The last gear in each wheel drive of a floor robot turns the wheel's steel axle. Two per robot makes 200,000 a year.

Datum: the axle's centre, at the inboard end of the gear's seat; z outboard.
- Axle seat: 4.5 mm, knurled, z 0 to 3.6, ending at a shoulder of 4.96. The gear goes on from the inboard end.
- Driving pinion: 12 teeth, module 0.6, 20 degrees, profile shift +0.3, centre 17.4 mm away.
- Reduction 46 to 12.
- Room: another gear turns at z −0.5 and a bush ends at z 3.9. The case's inside radius is 14.9.

Torque at the axle is 0.10 N m continuously and 0.36 N m at the motor's current limit, both ways, at 88 rpm. The case is greased and closed. It should run quietly.

With 46 teeth the pitch radius is 13.8 mm, so the peak tooth load is 0.36 / 0.0138 = 26 N. On a 3.6 mm face with module 0.6 that is roughly 30 MPa at the tooth root, and under 10 MPa in normal running. Moulded acetal carries this, and it runs quietly in grease.

The teeth have a shift of −0.3 to match the pinion's +0.3, which keeps the centre distance at 17.4 mm. The tip radius of 14.2 mm leaves 0.7 mm to the case.

A solid disc would sink as it cools. I core it from the inboard side down to a 2 mm web, with a rim just under 2 mm thick below the teeth. The hub stays full length, 9.6 mm across, because it alone grips the axle. Its 4.42 mm bore presses onto the knurl, and a small chamfer on the outboard face starts it straight. The gate is on the hub.

The part in CadQuery (millimetres):

```python
"""Axle gear."""

import math
import cadquery as cq

DRAFT = 1


def polar(radius, angle, x=0, y=0):
    return x + radius * math.cos(math.radians(angle)), y + radius * math.sin(math.radians(angle))


MODULE = 0.6
WHEEL_TEETH = 46
SHIFT = 0.3
BACKLASH = 0.1
FACE = 3.6


def gear_outline(teeth, shift=0):
    """Involute teeth of 20 degrees, the first on the x axis."""
    pressure, pitch_r = math.radians(20), MODULE * teeth / 2
    base_r, tip_r, root_r = pitch_r * math.cos(pressure), pitch_r + MODULE * (1 + shift), pitch_r - MODULE * (1.25 - shift)
    thick = MODULE * (math.pi / 2 + 2 * shift * math.tan(pressure)) - BACKLASH / 2

    def half(radius):
        angle = math.acos(min(base_r / radius, 1))
        return math.degrees(thick / 2 / pitch_r + math.tan(pressure) - pressure - math.tan(angle) + angle)

    radii, pitch = (root_r, (max(root_r, base_r) + tip_r) / 2, tip_r), 360 / teeth
    outline = cq.Workplane("XY").moveTo(*polar(root_r, -half(root_r)))
    for k in range(teeth):
        middle = k * pitch
        up, down = [polar(r, middle - half(r)) for r in radii], [polar(r, middle + half(r)) for r in radii[::-1]]
        if k:
            outline = outline.lineTo(*up[0])
        outline = outline.threePointArc(up[1], up[2]).lineTo(*down[0]).threePointArc(down[1], down[2])
    return outline.close()


GEAR_SEAT_D = 4.5
WEB_Z = FACE - 2


def gear_wheel(teeth, shift, hub_r):
    """A toothed rim on a web."""
    core_r = MODULE * teeth / 2 - 2.8
    slope = WEB_Z * math.tan(math.radians(DRAFT))
    pocket = (
        cq.Workplane("XZ")
        .polyline([(hub_r, 0), (core_r, 0), (core_r - slope, WEB_Z), (hub_r + slope, WEB_Z)])
        .close()
        .revolve(360, (0, 0, 0), (0, 1, 0))
    )
    return gear_outline(teeth, shift).extrude(FACE).cut(pocket)


bore_d = GEAR_SEAT_D - 0.08
lead_in = 0.3

result = (
    gear_wheel(WHEEL_TEETH, -SHIFT, 4.8)
    .copyWorkplane(cq.Workplane("XY", origin=(0, 0, FACE)))
    .cskHole(bore_d, bore_d + 2 * lead_in, 90)
)
```
